We need a lid for the small steel tray on a robot's turning shoulder that holds the cells backing up its position sensors. A fitter opens it every year or two, with the robot powered, and must not disturb any wiring.

The tray stands upright and opens sideways. Take the lower left corner of the opening as datum, at the top of the tray's floor sheet. The rim is 136 mm wide and 165 mm high to the tray's outer edges. The floor sheet runs on outward under the lid, and screw heads on it begin 9 mm in front of the rim. Four posts with M3 threads end flush with the rim, at 13 and 123 mm across and at 30 and 152 mm up.

The lid shields the cells from coarse dust and splashes but needn't seal, and may be leaned on with 50 N. Indoors, oil mist; 400 a year.

A flat lid is enough, because the four posts already end in the rim's plane. I laser cut it from 2 mm DC01 sheet, with no bends, then deburr and powder coat it against the oil mist.

Taken as a 110 mm wide strip over the 122 mm between posts, it bends about 0.12 mm under 50 N, so it needs no folded edge. At 2 mm it also stays well clear of the screw heads in front of the rim.

It is 136 mm wide, flush with the tray's sides, and 164.5 mm high. The missing 0.5 mm is a gap over the floor sheet, so the lid doesn't jam on paint there. The corners have a 4 mm radius for the fitter's hands. Four 3.4 mm holes match the posts, and the M3 screws are all that he undoes.

The part in CadQuery (millimetres):

```python
"""Box lid. x runs across it and y up; the brief's datum, the lower left corner of the opening, is at x = -32, y = 292."""

import cadquery as cq

CLEAR = {3: 3.4, 4: 4.5, 5: 5.5, 6: 6.6, 8: 9, 10: 11, 16: 18}
SHEET = 2
PAD_TOP = 290
CAN_AFT = -32
CAN_FORE = 104
CAN_TOP = 457
CAN_POSTS = [(x, z) for x in (CAN_AFT + 13, CAN_FORE - 13) for z in (PAD_TOP + 32, CAN_TOP - 13)]


def oblong(plane, u0, u1, v0, v1, height, radius=0):
    """A plate on a plane, from corner (u0, v0) to corner (u1, v1)."""
    plate = (
        cq.Workplane(plane)
        .center((u0 + u1) / 2, (v0 + v1) / 2)
        .rect(u1 - u0, v1 - v0)
        .extrude(height)
    )
    return plate.edges("|Z").fillet(radius) if radius else plate


def box_lid_blank():
    blank = oblong("XY", CAN_AFT, CAN_FORE, PAD_TOP + SHEET + 0.5, CAN_TOP, SHEET, 4)
    posts = cq.Workplane("XY").pushPoints(CAN_POSTS).circle(CLEAR[3] / 2).extrude(SHEET)
    return blank.cut(posts)


result = box_lid_blank()
```
